We need the body of a small solenoid gas valve, with its fixed seat. It stands on a flat block (z 0); x and y run from the valve axis, in mm.

- Block: feed hole 2.5 on the axis, return hole 2.5 at x -5.7, O-rings reaching 20.4 diameter. M3 threads at x ±10.5, y ±7.5.
- Above: a steel plate, underside at z 20.7, takes the screw heads. It presses down a stack 14.7 high: a tube foot of 16.97 diameter, sealed by a 16.5 x 1.5 O-ring, then two flat springs and a spacer. The spring arms move within 15 diameter.
- Moving seal: flat rubber, 5 diameter, 2.62 below the stack's underside. It needs 0.12 of squeeze, closes with 3.7 N and lifts 0.5.

Dry gas, oxygen included, comes from under the seat at up to 10 bar. Full flow needs 0.55 mm². Stay within x ±14.9, y ±13. Yearly: 2,000.

The gas pushes the valve open, so the seat must be small. A 1.3 mm bore gives 1.33 mm², over twice the need. At 10 bar, out to the edge of its 1.7 mm land, the gas lifts with 1.0 x 2.27 = 2.3 N against 3.7 N. A 2 mm bore with an equally wide land would be lifted with 4.5 N, and the gas would push it open.

I mill the body from stainless 303, which cuts freely and dents less easily than aluminium at a land 0.2 mm wide. The land is lapped.

One 17 mm bore centres springs, spacer and tube. Its ledge lies at z 6 and the seat at 3.5, so the seal is squeezed by 0.12 mm. Below the ledge a 15 mm chamber frees the spring arms.

The body ends at z 20.5, 0.2 mm short of the plate, so the screws clamp the stack and not the body's rim. The tube's O-ring lies in a 19.4 mm counterbore that the plate closes.

CAD program (FreeCAD, mm):

```python
"""Valve body."""

import FreeCAD as App
import Part
from FreeCAD import Vector

EDGE = 0.3
M3_CLEAR = 3.4
GLAND = 1.2
BORE_D = 17
RISER_D = 2.5
BODY_L = 28
BODY_W = 24
BODY_H = 20.5
BODY_R = 2
VALVE_SCREWS = [(x, y) for x in (-10.5, 10.5) for y in (-7.5, 7.5)]
SEAT_D, LAND_D, NOZZLE_D, SEAT_Z, FLOOR_Z, ROOM_D, RISER_X = 1.3, 1.7, 3.1, 3.5, 2, 15, -5.7
LEDGE_Z, NECK_Z, MOUTH_D = 6, 18.7, BORE_D + 2 * GLAND


def turned(*profile):
    """A solid of revolution about z, from (diameter, z) corners."""
    points = [Vector(d / 2, 0, z) for d, z in profile]
    face = Part.Face(Part.makePolygon(points + points[:1]))
    return face.revolve(Vector(0, 0, 0), Vector(0, 0, 1), 360)


body = Part.makeBox(BODY_L, BODY_W, BODY_H, Vector(-BODY_L / 2, -BODY_W / 2, 0))
body = body.makeFillet(BODY_R, [e for e in body.Edges if e.BoundBox.ZLength > BODY_H / 2])

cone_z = SEAT_Z - (NOZZLE_D - LAND_D) / 2
body = body.cut(turned(
    (0, SEAT_Z), (LAND_D, SEAT_Z), (NOZZLE_D, cone_z), (NOZZLE_D, FLOOR_Z), (ROOM_D, FLOOR_Z),
    (ROOM_D, LEDGE_Z), (BORE_D, LEDGE_Z), (BORE_D, NECK_Z), (MOUTH_D, NECK_Z), (MOUTH_D, BODY_H - EDGE),
    (MOUTH_D + 2 * EDGE, BODY_H), (0, BODY_H)))

body = body.cut(Part.makeCylinder(SEAT_D / 2, BODY_H))
body = body.cut(Part.makeCylinder(RISER_D / 2, BODY_H, Vector(RISER_X, 0, 0)))
for x, y in VALVE_SCREWS:
    body = body.cut(Part.makeCylinder(M3_CLEAR / 2, BODY_H, Vector(x, y, 0)))

result = body.removeSplitter()
Part.show(result)
```
